On a circling hopping rig a tension spring takes some weight off the leg, and this part ties the spring's lower end to the 10 mm boom tube. The experimenter slides it along the tube to trim that weight, then fixes it with a hand tool. The spring's eye hangs on an M3 screw 16.5 mm above the tube's axis and within 5 mm of its centre plane, and pulls mostly along the tube with 7.6 N, rising to about 10.5 N at the boom's lowest position. The tube must not be marked or drilled, the room is dry, and two are made a year.

Sliding and then holding without marks calls for a slit clamp. It is a milled aluminium block, 16 × 14 × 20 mm, bored 10.1 mm so that it slides on drawn, anodised tube.

A 0.8 mm slit runs from the bore to the top. One M3 screw crosses it, 7.3 mm above the axis and 4.5 mm off the middle of the length. At 1.1 N m it pulls about 1830 N, far more than is needed to hold 10.5 N by friction.

The spring's screw stands in the top face, 4 mm to one side of the slit and 3 mm toward the other end, so the two screws pass each other. Its thread is 5.3 mm deep and ends above the bore, which keeps the screw off the tube. The drill below the thread just breaks into the bore, so that edge is deburred.

CAD program (build123d, mm):

```python
"""Spring clamp."""

from math import radians, tan
from typing import NamedTuple
from build123d import *

PITCH = {1.6: 0.35, 2: 0.4, 2.5: 0.45, 3: 0.5, 4: 0.7, 5: 0.8, 10: 1.5}
DRILL_POINT = 118
LEAD_IN = 0.3
BLOCK_W = 16
CLAMP_BORE = 10.1                           # slides along drawn, anodised tube
SLIT = 0.8
CLAMP_L, CLAMP_H, CLAMP_HOLE_Y, CLAMP_PINCH_Z = 14, 20, 4.5, 7.3
SPRING_PIN_X = 4
SPRING_PIN_Y = 3
SPRING_PIN_THREAD = 5.3             # ends above the boom's bore
X, Y, Z = Vector(1, 0, 0), Vector(0, 1, 0), Vector(0, 0, 1)
BASE = (Align.CENTER, Align.CENTER, Align.MIN)


class Bore(NamedTuple):
    """A hole that is drilled, flat (flat-bottomed), tapped, reamed or bored; mouth is its 90 degree countersink, fine a fine pitch."""
    kind: str
    at: tuple
    along: Vector
    d: float
    depth: float
    blind: bool = False
    mouth: float = 0
    fine: float = 0

    @property
    def pitch(self):
        return self.fine or PITCH[self.d]

    @property
    def drill(self):
        """Diameter and depth of the drill; under a blind thread it goes two pitches further."""
        if self.kind != "tapped":
            return self.d, self.depth
        return round(self.d - self.pitch, 2), self.depth + 2 * self.pitch * self.blind


def point_of(d):
    return d / 2 / tan(radians(DRILL_POINT / 2))


def sink(bores):
    """Cuts the holes into the part that is being built."""
    for bore in bores:
        mouth, (d, depth) = Plane(bore.at, z_dir=bore.along), bore.drill
        with Locations(mouth):
            Cylinder(bore.d / 2, bore.depth, align=BASE, mode=Mode.SUBTRACT)
            if depth > bore.depth:
                Cylinder(d / 2, depth, align=BASE, mode=Mode.SUBTRACT)
            if bore.mouth:
                Cone(bore.mouth / 2, bore.d / 2, (bore.mouth - bore.d) / 2, align=BASE, mode=Mode.SUBTRACT)
        if bore.blind and bore.kind in ("drilled", "tapped"):
            with Locations(mouth.offset(depth)):
                Cone(d / 2, 0, point_of(d), align=BASE, mode=Mode.SUBTRACT)


def seat(kind, at, along, d, depth, blind=False):
    """A reamed or bored seat with its lead-in."""
    return Bore(kind, at, along, d, depth, blind, d + 2 * LEAD_IN)


CLAMP_PINCH = [(BLOCK_W / 2, side * CLAMP_HOLE_Y, CLAMP_PINCH_Z) for side in (-1, 1)]
CLAMP_SEAT = seat("bored", (0, -CLAMP_L / 2, 0), Y, CLAMP_BORE, CLAMP_L)
SPRING_CLAMP_BORES = [CLAMP_SEAT,
                      Bore("tapped", (-BLOCK_W / 2, *CLAMP_PINCH[0][1:]), X, 3, BLOCK_W),
                      Bore("drilled", (-BLOCK_W / 2, *CLAMP_PINCH[0][1:]), X, 3.2, BLOCK_W / 2),
                      Bore("tapped", (SPRING_PIN_X, SPRING_PIN_Y, CLAMP_H / 2), -Z, 3, SPRING_PIN_THREAD, True)]
bores = SPRING_CLAMP_BORES

with BuildPart() as clamp:
    Box(BLOCK_W, CLAMP_L, CLAMP_H)
    sink([*bores, seat("bored", (0, CLAMP_L / 2, 0), -Y, CLAMP_BORE, LEAD_IN)])
    Box(SLIT, CLAMP_L, CLAMP_H, align=BASE, mode=Mode.SUBTRACT)

result = clamp.part
```
